- Upper plate of a gripper's body; the whole gripper hangs from it. 500 a year.
- Datum: centre of its underside; x lengthwise.
- Above: a hub with four M6 screws on a 36 circle at 45° and a 5 mm dowel at x = −18. Its adapter also takes two M5 screws at (88, ±20), a tray two M4 at (−80, 38) and (−80, −46).
- Below: four posts with M6 threads at (±133, ±60); two 8 mm guide rods at (0, ±63), in bushes 10 across and 10 long.
- End covers at x = ±147: M4 at y = ±48. A shelf at y = 70: M5 at x = −120 and −44. All 7.5 mm up.
- Tubes and leads pass at (108, ±42) and (−50, −30); purge air at (36, 38).
- Load: up to 1,450 N vertically, shared by the posts.
- Coolant mist.

Everything meets at this plate, and its holes must agree with each other, so it is milled from 6061-T6 plate and painted. Threads in the edges are drilled in a jig.

Its outline, 294 × 140 mm, comes from the end covers and the shelf. The thickness of 15 mm serves three needs. An M5 thread in the edge keeps 5 mm of metal above and below. A 10 mm bush, pressed in from beneath, has a 5 mm floor, with an 8.6 mm hole for the rod. And the plate is strong enough: half of 1,450 N at 120 mm from the hub's screws is 87 N m, on a section, through the middle hole and the bushes, of 106 × 15²/6 = 3,975 mm³, or 22 MPa.

The post screws are sunk from above. Three 14 mm holes let tubes and leads through, and a 4.1 mm hole the purge air. A fourth 14 mm hole lies in the middle.

The part in build123d (millimetres):

```python
"""Top plate."""

import math
from build123d import *

PITCH = {3: 0.5, 4: 0.7, 5: 0.8, 6: 1, 8: 1.25, 10: 1.5, 16: 1.5}  # M16 is the fine thread of glands and plugs
CLEAR = {3: 3.4, 4: 4.5, 5: 5.5, 6: 6.6, 8: 9, 10: 11}
COUNTERBORE = {4: 8, 5: 10, 6: 11, 8: 14, 10: 18}
LEAD_IN = 0.5
BODY_L, BODY_W = 294, 140
TOP_PLATE_T = 15
CORNER_AT = (133, 60)
TIE_Y = 63
SADDLE_SCREWS = (88, 20)
HUB_CIRCLE = 36
HUB_DOWEL = 5
BUSH = (8, 10, 10)
BUSH_WAY = 8.6
END_SCREWS = 96
HOOD_AT = (-80, -4)
SHELF_SCREWS = (-120, -44)
TUBE_HOLES = (108, 42)
LEAD_HOLE, WAY_D, PURGE_HOLE, PURGE_D = (-50, -30), 14, (36, 38), 4.1
CUT = Mode.SUBTRACT
HANGING = (Align.CENTER, Align.CENTER, Align.MAX)
ORIGIN, FLIP = [(0, 0)], Rot(180, 0, 0)
SIDE = Plane((0, 0, 0), (1, 0, 0), (0, -1, 0))  # x and z, looking along +y


def polar(radius, angle):
    return radius * math.cos(math.radians(angle)), radius * math.sin(math.radians(angle))


def circle_of(count, diameter, start=0, x=0):
    return [(x + px, py) for px, py in (polar(diameter / 2, start + 360 * k / count) for k in range(count))]


def both_sides(*points):
    return [(x, side * y) for x, y in points for side in (1, -1)]


def four(x, y):
    return both_sides((x, y), (-x, y))


def up(points, z):
    """Places on a face that looks up: a hole or a screw there runs along -z."""
    return [Pos(x, y, z) for x, y in points]


def down(points, z):
    return [Pos(x, y, z) * FLIP for x, y in points]


def facing(way, points):
    """Places on a face that looks along way."""
    return [Location(Plane(point, z_dir=way)) for point in points]


def outline(*corners):
    """A flat face through corners (x, y), or (x, y, radius) where they are rounded."""
    spots, turns = [Vector(c[0], c[1]) for c in corners], []
    for k, (corner, spot) in enumerate(zip(corners, spots)):
        radius = corner[2] if len(corner) > 2 else 0
        back, on = ((spots[j % len(spots)] - spot).normalized() for j in (k - 1, k + 1))
        half = math.radians(back.get_angle(on)) / 2
        run = radius / math.tan(half)
        turns.append([spot + back * run, spot + (back + on).normalized() * (radius / math.sin(half) - radius), spot + on * run] if radius else [spot])
    edges = []
    for turn, following in zip(turns, turns[1:] + turns[:1]):
        if len(turn) == 3:
            edges.append(Edge.make_three_point_arc(*turn))
        if (following[0] - turn[-1]).length > 1e-6:
            edges.append(Edge.make_line(turn[-1], following[0]))
    return Face(Wire(edges))


def oblong(x0, x1, y0, y1, radius=0):
    return outline((x0, y0, radius), (x1, y0, radius), (x1, y1, radius), (x0, y1, radius))


def centred(length, width, radius=0):
    return oblong(-length / 2, length / 2, -width / 2, width / 2, radius)


def slab(face, z0, z1, mode=Mode.ADD, plane=Plane.XY):
    return extrude(plane.offset(z0) * face, amount=z1 - z0, dir=plane.z_dir, mode=mode)


def turned(*profile, mode=Mode.ADD, at=Location()):
    """A profile of (radius, z) revolved about z."""
    return add(at * Solid.revolve(SIDE * outline(*profile), 360, Axis.Z), mode=mode)


def hole(places, diameter, depth):
    with Locations(*places):
        Cylinder(diameter / 2, depth, align=HANGING, mode=CUT)


def seat(places, diameter, depth):
    """A bore with a lead-in."""
    r = diameter / 2
    for place in places:
        turned((0, 0), (r + LEAD_IN, 0), (r, -LEAD_IN), (r, -depth), (0, -depth), mode=CUT, at=place)


def tapped(places, thread, depth, past=3):
    """A blind thread, drilled so many pitches deeper."""
    hole(places, thread, depth)
    hole(places, thread - PITCH[thread], depth + past * PITCH[thread])


def counterbored(places, thread, depth, sunk=None):
    hole(places, CLEAR[thread], depth)
    hole(places, COUNTERBORE[thread], sunk or thread + 0.5)


def shifted(points, x, y=0):
    return [(px + x, py + y) for px, py in points]


HUB_HOLES = circle_of(4, HUB_CIRCLE, 45)
CORNERS = four(*CORNER_AT)
TIES = both_sides((0, TIE_Y))
HUB_PIN = [(-HUB_CIRCLE / 2, 0)]
TRAY_HOLES = both_sides((0, 42))
HALF_TURNS = (Location(), Rot(0, 0, 180))  # the plate's right end and its left


def end_places(z):
    return [turn * place for turn in HALF_TURNS for place in facing((1, 0, 0), [(BODY_L / 2, y, z) for y in (-END_SCREWS / 2, END_SCREWS / 2)])]


SHELF_PLACES = facing((0, 1, 0), [(x, BODY_W / 2, TOP_PLATE_T / 2) for x in SHELF_SCREWS])


def bush_seats(places, t):
    seat(places, BUSH[1], BUSH[2])
    hole(places, BUSH_WAY, t)


t = TOP_PLATE_T
with BuildPart() as plate:
    slab(centred(BODY_L, BODY_W, 2), 0, t)
    counterbored(up(CORNERS, t), 6, t)
    bush_seats(down(TIES, 0), t)
    hole(up(HUB_PIN, t), HUB_DOWEL, t)
    hole(up(HUB_HOLES, t), CLEAR[6], t)
    hole(up(ORIGIN + both_sides(TUBE_HOLES) + [LEAD_HOLE], t), WAY_D, t)
    hole(up(both_sides(SADDLE_SCREWS), t), 5, t)
    hole(up([PURGE_HOLE], t), PURGE_D, t)
    hole(up(shifted(TRAY_HOLES, *HOOD_AT), t), 4, t)
    tapped(end_places(t / 2), 4, 8)
    tapped(SHELF_PLACES, 5, 10)

result = plate.part
```
